This part carries a 125 kg generator on its foundation. 300 a year. Heights are from the foundation, widths from the vertical plane through the shaft.

- Shaft axis at 230 mm.
- The generator's two end plates, 426 mm across, have outer faces 252 mm apart. It is held by four M12 through bolts with 26 mm flanges, at 158.5 mm out and 138.5 up, and 62.6 out and 58 up, on both sides.
- The rear plate's middle stands proud out to 147 mm from the axis. Its cable duct comes down to 194 mm.
- Each plate has a drain plug at 60 mm height, in the centre plane; a socket needs 28 mm of width.
- Foundation: four M16 bolts, 130 mm apart along the shaft and 336 across, with some adjustment along the shaft.
- Loads: 1,100 N m about the shaft in a short circuit; 4 kN down on the shaft, 196 mm in front of the cradle's middle.
- Damp turbine house.

Everything here is a flat face with holes, so one laser-cut S235 blank with both ends bent up does it, without welds or tooling. The cheeks stand 252 mm apart inside and clamp the end plates from outside.

The sheet is 9.53 mm thick. The plates come down to 17 mm above the foundation, so the floor still clears them by 7.5 mm. 1,100 N m over feet 336 mm apart is 3.3 kN on a pair of foundation bolts.

Each cheek is cut out to 152 mm round the axis, clear of the raised middle, with a 28 mm notch for the drain plug. That leaves 24 mm of steel between the saddle and each bolt hole. The cheeks stop at 181 mm, under the cable duct. Their sides lean in by 20° above a wide foot of 474 mm.

The foot slots are 18 x 25 mm, which gives an M16 bolt 9 mm of travel along the shaft. A window in the floor takes out 2.3 kg. The edges of outline, window and slots are rounded to 0.5 mm so that paint holds on them.

The part in build123d (millimetres):

```python
"""Cradle."""

from math import cos, radians, sin, tan
from build123d import *

AXIS_HEIGHT = 230
HOUSING_LENGTH = 226
DRIVE_RIM, REAR_RIM = 18, 8
DRIVE_JOINT, REAR_JOINT = HOUSING_LENGTH / 2, -HOUSING_LENGTH / 2
DRIVE_FACE, REAR_FACE = DRIVE_JOINT + DRIVE_RIM, REAR_JOINT - REAR_RIM
BROKEN = 0.5
RIBS = 9
RIB_PITCH = 360 / RIBS
TOP = 90
BOLT_R = 183
BOLT_HOLE = 13.5
BOLT_ANGLES = [TOP + k * RIB_PITCH for k in range(-2, RIBS - 2)]
CRADLE_BOLTS = BOLT_ANGLES[5:]
CRADLE_SHEET = 9.53
CRADLE_BEND = 8  # inside radius, the least that the brake gives this plate
CRADLE_INSIDE = DRIVE_FACE - REAR_FACE  # bent to +0.6/0, and drawn as the tie bolts pull the cheeks in
CRADLE_WIDTH, CRADLE_HEIGHT = 474, 181
CHEEK_KNEE, CHEEK_SLOPE, CHEEK_CORNER = 22, 20, 35
SADDLE_R, SADDLE_CORNER = 152, 4
WINDOW = (155, 196)
FOOT_PITCH, FOOT_SLOT = (130, 336), (25, 18)  # for M16 foundation bolts
DRAIN_R, DRAIN_ANGLE, DRAIN_NOTCH = 170, TOP + 180, 28  # the cheeks are notched for a socket


def polar(r, angle, z=0):
    return Vector(r * cos(radians(angle)), r * sin(radians(angle)), z)


def cheek_outline():
    foot = CRADLE_WIDTH / 2
    top = foot - (CRADLE_HEIGHT - CHEEK_KNEE) * tan(radians(CHEEK_SLOPE))
    with BuildSketch() as cheek:
        Polygon((-foot, 0), (foot, 0), (foot, CHEEK_KNEE), (top, CRADLE_HEIGHT),
                (-top, CRADLE_HEIGHT), (-foot, CHEEK_KNEE), align=None)
        fillet(cheek.vertices().group_by(Axis.Y)[-1], CHEEK_CORNER)
        with Locations((0, AXIS_HEIGHT)):
            Circle(SADDLE_R, mode=Mode.SUBTRACT)
            SlotCenterToCenter(2 * DRAIN_R, DRAIN_NOTCH, rotation=DRAIN_ANGLE, mode=Mode.SUBTRACT)
        fillet([v for v in cheek.vertices() if abs(Vector(v.X, v.Y - AXIS_HEIGHT).length - SADDLE_R) < 0.001], SADDLE_CORNER)
        with Locations([polar(BOLT_R, a) + (0, AXIS_HEIGHT) for a in CRADLE_BOLTS]):
            Circle(BOLT_HOLE / 2, mode=Mode.SUBTRACT)
    return cheek.sketch


def floor_openings():
    with BuildSketch() as openings:
        Rectangle(*WINDOW)
        with GridLocations(*FOOT_PITCH, 2, 2):
            SlotOverall(*FOOT_SLOT)
    return openings.sketch


with BuildPart() as cradle:
    with BuildSketch(Plane.XZ):
        with Locations((0, CRADLE_HEIGHT)):
            RectangleRounded(CRADLE_INSIDE + 2 * CRADLE_SHEET, 2 * CRADLE_HEIGHT, CRADLE_BEND + CRADLE_SHEET)
            RectangleRounded(CRADLE_INSIDE, 2 * (CRADLE_HEIGHT - CRADLE_SHEET), CRADLE_BEND, mode=Mode.SUBTRACT)
    extrude(amount=CRADLE_WIDTH / 2, both=True)
    extrude(Plane.YZ * cheek_outline(), amount=CRADLE_INSIDE, both=True, mode=Mode.INTERSECT)
    extrude(floor_openings(), amount=CRADLE_SHEET, mode=Mode.SUBTRACT)
    # The cut edges of outline, window and slots are rounded on both faces
    cut = cradle.edges().filter_by(lambda edge: not edge.is_closed and round(edge.length, 2) not in (CRADLE_SHEET, CRADLE_WIDTH))
    fillet(cut, BROKEN)

result = cradle.part
```
